Twenty thousand times a year, an indoor cable channel one rack unit high (44.45 mm) needs a lid that goes on and off by hand, without tools, and stays on when the cords push it forwards with 30 N. The channel is 207 mm long and has a row of eight sprung steel fingers along each side; measured from its back and its centre plane, each finger has an outward-facing groove of 3 mm radius, its bottom 39.9 mm forward and 17.3 mm out, and above it a tip that flares to 18.4 mm out and ends 44.4 mm forward. Without the lid the grooves stand about 0.7 mm further out on each side, at most 0.9 mm. The door leaves 55 mm of depth, and the cabinet's sides leave no room to slide a lid off endways.

The grooves offer a hold that needs no fastener, so the lid is a channel with two inward lips whose edges lie at the bottom of the grooves. It slides on from either end while the channel is out of the cabinet, and the flared tips overlap the lips by 1.1 mm against the cords' push. Between the cabinet's sides, one lip is peeled off to the front, and goes back while its row of fingers is pinched in.

To get round the tips, the sheet turns down from the face by 45 degrees and back by 95. This makes a ridge on each side, 43.5 mm over both. The lip is 5.5 mm long; 1 mm more would put the ridges at 45 mm, outside the unit. The face lies 48 mm forward, which clears the tips by 2.6 mm.

The free fingers stand in the lips' way, so the lips' ends are cut back by 1.5 mm over a length of 4 mm. On the sloping lip that opens the mouth by 1.15 mm a side, more than the usual 0.7 mm.

It is 1 mm DC01 steel, stamped in a progressive die and powder-coated. Two 4.5 mm holes locate the strip and hang the piece for coating.

CAD program (OpenSCAD, mm):

```openscad
// Cover.

$fn = 96;

T = 1;                      // sheet, both pieces
BEND_R = 0.8;               // inside radius at the walls' feet and on the cover
COAT = 0.08;                // powder, on each face
HEIGHT = 43.65 - 2 * COAT;  // as coated, an EIA-310 panel of one unit
DEPTH = 48;                 // from the rails to the cover's face
LENGTH = 207;               // duct and cover
WALL = 31.5;
SHOULDER = 8.5;
LEAN = 1;                   // degrees inward, with the cover on
SHOULDER_BEND = 28;
NECK_BEND = 45;             // the tips flare only so far that they catch 1 behind the lips
FINGER_R = 3;
SKIRT_BEND = 45;
RIDGE_BEND = 95;
LIP = 5.5;                  // the ridges are held within the panel's height
RAMP_L = 4;                 // the lips' ends are tapered to ride onto each finger in turn
RAMP_W = 1.5;
HANG_D = 4.5;
HANG_PITCH = 192;
eps = 0.1;

function polar(length, angle) = length * [cos(angle), sin(angle)];
function reversed(points) = [for (i = [len(points) - 1 : -1 : 0]) points[i]];

shoulder_way = 90 + LEAN + SHOULDER_BEND;
tip_way = shoulder_way - NECK_BEND;
foot = [HEIGHT / 2 - T / 2, T / 2];
shoulder = foot + polar(WALL, 90 + LEAN);
neck = shoulder + polar(SHOULDER, shoulder_way);
neck_centre = neck + polar((FINGER_R + T / 2) / cos(NECK_BEND / 2), tip_way + NECK_BEND / 2 - 90);
seat = neck_centre - [FINGER_R, 0];
lip_way = 180 - SKIRT_BEND - RIDGE_BEND;
lip = seat + polar(T / 2, lip_way - 90);
ridge = lip + polar(LIP, lip_way);
brow = ridge + polar((DEPTH - T / 2 - ridge[1]) / sin(SKIRT_BEND), 180 - SKIRT_BEND);

// Arc around a corner of the sheet's middle, entered along way, offset outward
function bend(corner, way, turn, offset) =
    let (
        r = BEND_R + T / 2,
        centre = corner - polar(r / cos(turn / 2), way - 90 + turn / 2),
        steps = ceil($fn * turn / 360)
    )
    [for (i = [0 : steps]) centre + polar(r + offset, way - 90 + turn * i / steps)];

// One side of the sheet from lip to lip, offset outward from its middle
function sheet_side(offset) =
    let (half = concat(
        [lip + polar(offset, lip_way - 90)],
        bend(ridge, lip_way, RIDGE_BEND, offset),
        bend(brow, 180 - SKIRT_BEND, SKIRT_BEND, offset)
    ))
    concat(half, [for (p = reversed(half)) [-p[0], p[1]]]);

module sheet() {
    rotate([90, 0, 90])
        linear_extrude(LENGTH, center = true)
            polygon(concat(sheet_side(T / 2), reversed(sheet_side(-T / 2))));
}

module ramp() {
    over = eps * RAMP_W / RAMP_L;  // keeps the slope where the cutter runs past the sheet
    translate([0, lip[0], lip[1]])
        rotate([lip_way, 0, 0])
            linear_extrude(2 * T, center = true)
                polygon([
                    [LENGTH / 2 - RAMP_L - eps, -over],
                    [LENGTH / 2 + eps, -over],
                    [LENGTH / 2 + eps, RAMP_W + over]
                ]);
}

module cover() {
    difference() {
        sheet();

        // Lead-in at both ends of the lips
        for (mx = [0, 1], my = [0, 1])
            mirror([mx, 0, 0])
                mirror([0, my, 0])
                    ramp();

        // Holes in the face
        for (side = [-1, 1])
            translate([side * HANG_PITCH / 2, 0, DEPTH - T - eps])
                cylinder(d = HANG_D, h = T + 2 * eps);
    }
}

cover();
```
